The water tank of a robot's dock is carried to the sink by a folding handle. In the dock the handle lies flat round the tank's rim.

Frame: middle of the dock's front edge on the floor; y back, z up, mm.
- Pivots: two 3 mm steel pins along x at y 133, z 342.9. They stand out 4 mm from the rim's sides, at x 21 and 194.
- Folded, it must clear the rim (back edge y 266, rear corners R22) and the dock's top surface at z 338, and stay below z 350.
- It swings through 180 degrees.
- Load: tank with 4 L of water, lifted briskly, 60 N at the grip.
- Wet hands, detergent, several lifts a week.
- 60,000 a year.

A U-shaped bow does this in one piece, and ABS is strong enough. It is moulded flat and parted at the level of the pivots, so each half gets 1.5 degrees of draft.

The arms are 4 mm thick and 9 mm high, with 0.7 mm of play to the rim and 0.4 mm over the dock's top. Their ends are rounded about the pins so that they can swing. Slides form the 3.2 mm bores.

The grip is 8 x 9 mm. A solid bar would sink and cool slowly, so it is a channel, open underneath, with 2.4 mm walls and a 3 mm top. Lifted, it bends across its 8 mm depth: 60 N x 178 / 4 = 2,670 N mm over a section modulus of about 87 mm3 gives 31 MPa, taking the load at the middle and ignoring the stiff corners. ABS yields near 40 MPa, so this is enough for short lifts but not generous.

Plain pins don't keep the arms on. Each reaches 3.3 mm into its arm, and an arm 140 mm long springs out that far at 3 x 2,300 MPa x 48 mm4 x 3.3 / 140^3 = 0.4 N, so a careless pull can free it and the tank can fall. The tank's designer is therefore asked for pins with a 6 mm head outside the arm, the head's underside 5 mm from the rim's side. They are 11 mm long under the head, so 6 mm sits in the rim. The handle isn't to be fitted without them.

The bores run right through the arms, so these pins are pressed in from outside once the handle is in place. The heads leave each arm 5 - 0.7 - 4 = 0.3 mm of play, and clear the dock's top by 342.9 - 3 - 338 = 1.9 mm.

CAD program (CadQuery, mm):

```python
"""Tank handle."""

import cadquery as cq

SHELL_TOP = 338
TANK_RIM = (21, 194, 14, 266)
HANDLE_AT, HANDLE_BACK, HANDLE_T, HANDLE_GRIP = (133, SHELL_TOP + 4.9), 269, 4, 8


def pad(x0, x1, y0, y1, z0, z1, r=0, grow=0, draft=1.0):
    """A rounded rectangle at z0, extruded to z1 and narrowing by draft on the way; a negative draft widens it."""
    outline = cq.Sketch().rect(x1 - x0 + 2 * grow, y1 - y0 + 2 * grow)
    if r:
        outline = outline.vertices().fillet(r + grow)
    return (
        cq.Workplane("XY", origin=((x0 + x1) / 2, (y0 + y1) / 2, z0))
        .placeSketch(outline)
        .extrude(z1 - z0, taper=draft)
    )


(y, z), half, (x0, x1) = HANDLE_AT, 4.5, (TANK_RIM[0] - 0.7, TANK_RIM[1] + 0.7)


def band(z0, z1, inset, draft):
    """The loop between the outer and inner outlines, its walls thinned by inset on each side."""
    outer = pad(x0, x1, 0, HANDLE_BACK + HANDLE_GRIP - HANDLE_T, z0, z1, 22, HANDLE_T - inset, draft)
    inner = pad(x0, x1, 0, HANDLE_BACK, z0, z1, 22, inset, -draft)
    return outer.cut(inner)


loop = band(z, z + half, 0, 1.5)
handle = loop.faces(">Z").edges().fillet(1).union(loop.mirror("XY", (0, 0, z)))

# the arms end in a round about the pins
across = cq.Workplane("YZ", origin=(0, y, z))
front = across.center(-75, 0).rect(150, 12).extrude(220)
handle = handle.cut(front.cut(across.circle(half + 0.01).extrude(220)))

# bores right through the arms, for pins whose heads keep the arms on
handle = handle.cut(across.circle(3.2 / 2).extrude(220))

# the grip is a channel
channel = band(z - half, z + 1.5, 2.4, 1.0).intersect(pad(x0 + 7, x1 - 7, y, 300, z - half, z + 1.5))
handle = handle.cut(channel)

result = handle
```
